On each side of a robot's elbow a bearing plate shows, with a cable and, on one of the two, screw heads. It needs a smooth round cap. Datum: the elbow axis and the plate's outer face.

- Plate: edge radius 44 mm, 8 mm thick, with one radial M2.5 thread in its edge at half thickness, facing the back of the arm.
- Screw heads stand 4 mm high on a 42 mm circle.
- A flexible cable, 2.6 mm thick, lies on the plate, up to 4.3 mm high. It leaves the axis at right angles to the direction of the thread, and must be free to run out past the plate's edge.
- Neighbouring covers leave a round opening of 99 mm. At the back of the arm they stop 38 mm above the axis and 52 mm below it, so a driver reaches the thread.
- The same part should serve all four places.
- Load: knocks against shelves, indoors.
- 200 a year.

The cable has to leave under the cap, so the cap can't sit on its rim. It stands on three feet, 8 mm wide and 120° apart, which hold it 4.5 mm above the plate. The cable passes between two feet with 0.2 mm to spare in height. A print can stray by 0.3 mm, but the cable itself is only 2.6 mm thick and gives way.

The dish is 96 mm in diameter, 1.5 mm inside the opening all round, and its face lies 18.5 mm above the plate. The face is 2.5 mm thick in the middle and up to 3.4 mm further out, and the hollow behind it clears the screw heads.

One foot continues as a lug over the plate's edge, 2.5 mm thick, with a 2.9 mm hole for the radial screw. The face therefore shows no screw, and the cap comes off with one. The other two feet only bear on the plate.

I print it in PA12 powder and paint it. Feet, hollow and sideways lug come in one piece, with no slides as a mould would need.

The model, in OpenSCAD:

```openscad
// Elbow cap. x is the elbow's axis, the plate's outer face lies at x = 37.5, and the plate's thread faces +y.

$fn = 180;

MEDIUM_D = 82;
MEDIUM_HALF = 29.5;
PLATE = 8;
CLEAR = 2.9;  // M2.5, ISO 273, medium series
WALL = 2.5;
FAR = 400;  // reach of cutters that pass right through
FLOOR = 2.5;
ELBOW_CAP = [96, 56];

size = ELBOW_CAP;
seat = MEDIUM_HALF + PLATE;
rim = MEDIUM_D / 2 + 3;
gap = 4.5;

r = size[0] / 2;
face = size[1];
foot = 8;  // width of the feet and the tab
eps = 0.1;

function unit(v) = v / norm(v);
function xy(c) = [c[0], c[1]];

// Points of the arc that rounds corner p, between the directions a and b of its sides.
function arc(p, a, b, radius, steps = 16) =
    let (
        half = acos(a * b) / 2,
        leg = radius / tan(half),
        centre = p + unit(a + b) * radius / sin(half),
        from = p + a * leg - centre,
        to = p + b * leg - centre,
        start = atan2(from[1], from[0]),
        sweep = (atan2(to[1], to[0]) - start + 540) % 360 - 180
    )
    [for (i = [0 : steps]) centre + radius * [cos(start + sweep * i / steps), sin(start + sweep * i / steps)]];

// A flat face through corners [u, v], or [u, v, radius] where they are rounded.
module outline(corners) {
    n = len(corners);
    polygon([
        for (k = [0 : n - 1])
            let (
                p = xy(corners[k]),
                a = unit(xy(corners[(k + n - 1) % n]) - p),
                b = unit(xy(corners[(k + 1) % n]) - p)
            )
            each (len(corners[k]) > 2 ? arc(p, a, b, corners[k][2]) : [p])
    ]);
}

module block(x0, x1, y0, y1, z0, z1) {
    translate([x0, y0, z0]) cube([x1 - x0, y1 - y0, z1 - z0]);
}

// A body of revolution about x, from corners [radius, place along the axis] or [radius, place, rounding].
module turned(corners) {
    rotate([0, 90, 0]) rotate_extrude() outline(corners);
}

// A dished cap about x, drawn down to a plate at seat.
module outside() {
    turned([
        [0, face], [r - 17, face], [r - 17, face - 0.6], [r - 16, face - 0.6], [r - 16, face - 0.2],
        [r - 8, face - 1.2, 8], [r, face - 9, 6], [r, seat], [0, seat]
    ]);
}

// The hollow in the cap.
module room() {
    turned([[0, face - WALL], [r - 9.5, face - 3.6, 6], [r - 2, face - 10, 4], [r - 2, seat - 1], [0, seat - 1]]);
}

// Three feet that reach the plate; the one on +y runs out through the wall.
module feet() {
    for (a = [0, 120, 240])
        rotate([a, 0, 0])
            block(seat - eps, FAR, rim - 7, a == 0 ? FAR : rim, -foot / 2, foot / 2);
}

difference() {
    union() {
        difference() {
            outside();
            difference() {
                union() {
                    room();
                    rotate([0, 90, 0]) cylinder(d = FAR, h = seat + gap);
                }
                feet();
            }
        }
        block(seat - PLATE, seat + 1, rim, rim + FLOOR, -foot / 2, foot / 2);
    }
    translate([seat - PLATE / 2, rim - 1, 0])
        rotate([-90, 0, 0]) cylinder(d = CLEAR, h = FAR);
}
```
